This is the ring by which a jib's inner arm turns on its column. Two hundred a year.

Datum: the pivot's axis; z = 0 at the fixed spindle's collar face, angles from the arm's direction.
- Inside sits a finished bearing cartridge, 138 mm across from z = 21 to 185.5, with a 148 mm flange from z = 5 to 21. It must not be distorted by heat or a press fit.
- The arm, a 140 mm square steel box tube, is welded on from z = 35 to 175.
- The column's top lies at z = −8. Blocks on it begin 87 mm from the axis. One presses a 10 mm friction plug on the ring at z = 7. Another holds a locking screw with an 8.5 mm dog, which enters 5 mm deep at 207°, z = 7, and must hold 400 N m.
- Grease goes in at −120°, z = 95, by an M6 nipple, and on through a 5 mm hole in the cartridge.

Worst bending is 9.8 kN m, if the arm's lower support is slack. The halls are dusty.

The arm's weld pulls any bore out of true, so this ring does not try to fit the cartridge. It is turned from thick S355 tube and keeps the tube's own 139.7 mm bore. That leaves 0.85 mm all round the cartridge for steel-filled epoxy, injected through a 4 mm hole at z = 30. The ring stands on the cartridge's flange at z = 21, and below that a 150 mm bore clears the flange.

Outside it is 170 mm, 2 mm short of the blocks. The 15 mm wall sees 9.8 kN m / 262 cm³ = 37 MPa. It reaches from z = −3, 5 mm above the column, to 185, just under the cartridge's top.

The lock's hole is 9 mm, through a 10 mm wall: 400 N m at 82.5 mm is 4.8 kN, or 114 MPa on the 5 mm of dog that enters. The nipple's thread goes right through the wall. Before the resin is injected, a waxed pin is put through it into the cartridge's grease hole, to line the two up and keep the resin out; it is drawn once the resin has set, and the nipple goes in. The plug's track is left unpainted.

CAD program (OpenSCAD, mm):

```openscad
// Slew hub.

$fn = 96;

BOSS_PROUD = 8;  // room for a 6 mm fillet under the collar's face
CARTRIDGE_SHOULDER = 21;
// the bore is the tube's own; the resin is injected at its foot
HUB_FOOT = -3;
HUB_BORE = 139.7;
SKIRT_BORE = 150;
RESIN_Z = 30;
RESIN_HOLE = 4;
NIPPLE_Z = 95;
NIPPLE_TURN = -120;
NIPPLE_THREAD = 6;
HUB_D = 170;
HUB_TOP = 185;
BLOCK_AXIS = 15;
SLEW_LOCK_TURN = 302;
SLEW_PARKED = 95;
LOCK_HOLE = 9;
eps = 1;

// A hole that is drilled toward the axis from diameter d, through to diameter bore.
module radial(hole_d, d, bore, turn, z) {
    rotate([0, 0, turn])
        translate([bore / 2 - eps, 0, z])
            rotate([0, 90, 0])
                cylinder(d = hole_d, h = (d - bore) / 2 + 2 * eps);
}

module hub_section(d, top) {
    polygon([
        [SKIRT_BORE / 2, HUB_FOOT + 0.5],
        [SKIRT_BORE / 2 + 0.5, HUB_FOOT],
        [d / 2 - 1, HUB_FOOT],
        [d / 2, HUB_FOOT + 1],
        [d / 2, top - 1.5],
        [d / 2 - 1.5, top],
        [HUB_BORE / 2, top],
        [HUB_BORE / 2, CARTRIDGE_SHOULDER + 0.5],
        [HUB_BORE / 2 + 0.5, CARTRIDGE_SHOULDER],
        [SKIRT_BORE / 2, CARTRIDGE_SHOULDER]
    ]);
}

module hub_holes(d, lock_turn) {
    radial(NIPPLE_THREAD, d, HUB_BORE, NIPPLE_TURN, NIPPLE_Z);
    radial(RESIN_HOLE, d, HUB_BORE, NIPPLE_TURN, RESIN_Z);
    radial(LOCK_HOLE, d, SKIRT_BORE, lock_turn, BLOCK_AXIS - BOSS_PROUD);
}

difference() {
    rotate_extrude($fn = 360)
        hub_section(HUB_D, HUB_TOP);
    hub_holes(HUB_D, SLEW_LOCK_TURN - SLEW_PARKED);
}
```
